- Purpose: a grip on the front of a 23 kg battery cartridge, to draw it out of its bay along steel runners and push it back. The cartridge is then taken from below, so the grip never carries its weight.
- Pull: about 100 N, for friction and the rear connector, spread over four fingers.
- Mounting face: the tray's front wall, 1 mm sheet, with foam and batteries close behind it.
- Room: a closed door in front of the tray has a window 101 mm wide and 31 mm high, centred on the grip. A bezel lies 25 mm in front of the tray's face.
- Behind the door the piece may spread to 70 mm either side of centre. The door's back lies 4.5 mm in front of the tray's face; 67 mm from centre, on the hinge side, the tip of the door's earth screw leaves only 2.3 mm.
- Bare hands, so no sharp edges.
- Indoor use, a few pulls in ten years; 16,000 a year.

Fingers need width and depth, and the bezel allows 25 mm. A bow folded from 2 mm steel strip, 25 mm wide, stands 22 mm out and leaves 20 mm behind the grip and 89 mm between the legs. Outside it measures 93 mm, so it passes the window with 4 mm a side.

With 100 N spread over the grip, the moment is 100 x 89 / 8 = 1.1 Nm if I take no help from the corners. The strip's modulus is 25 x 2² / 6 = 16.7 mm³, so the stress is about 67 MPa, well within mild steel.

The feet turn outward and end 62 mm from the centre. Each has two 3.2 mm holes for rivets, 12 mm apart, to spread the pull in the thin wall; rivets also leave only low heads on the battery side. With a rivet head of 1.8 mm a foot stands 3.8 mm high, which leaves 0.7 mm to the closed door, and it ends short of the door's earth screw. The feet's corners are rounded at 3 mm.

A progressive die makes the strip and its bends. Tumbling takes off the burrs that a hand would feel, and powder coat follows.

CAD program (CadQuery, mm):

```python
"""Handle."""

import cadquery as cq

BOTH = (1, -1)
HANDLE_T = 2
HANDLE_W = 25
HANDLE_SPAN = 93
HANDLE_OUT = 22
RIVETS = [(s * 55, dz) for s in BOTH for dz in (-6, 6)]


def upright_at(*corners):
    """Picks the edges that stand on the given corners of the profile, on both sides of the middle."""
    return lambda e: any(
        abs(abs(e.Center().x) - cx) < 0.01 and abs(e.Center().y - cy) < 0.01 for cx, cy in corners
    )


x, foot, grip = HANDLE_SPAN / 2 - HANDLE_T, RIVETS[0][0] + 7, HANDLE_T - HANDLE_OUT
x_out, grip_out = x + HANDLE_T, grip - HANDLE_T

near = [(foot, 0), (x, 0), (x, grip), (-x, grip), (-x, 0), (-foot, 0)]
far = [
    (-foot, -HANDLE_T),
    (-x_out, -HANDLE_T),
    (-x_out, grip_out),
    (x_out, grip_out),
    (x_out, -HANDLE_T),
    (foot, -HANDLE_T),
]

handle = (
    cq.Workplane("XY")
    .workplane(offset=-HANDLE_W / 2)
    .polyline(near + far)
    .close()
    .extrude(HANDLE_W)
)

# bends: inside radius HANDLE_T, outside radius one thickness more
handle = handle.edges("|Z").filter(upright_at((x_out, -HANDLE_T), (x, grip))).fillet(HANDLE_T)
handle = handle.edges("|Z").filter(upright_at((x, 0), (x_out, grip_out))).fillet(2 * HANDLE_T)

# corners of the feet
handle = handle.edges("|Y").edges("<X or >X").fillet(3)

rivet_holes = cq.Workplane("XZ").pushPoints(RIVETS).circle(1.6).extrude(HANDLE_T)
result = handle.cut(rivet_holes)
```
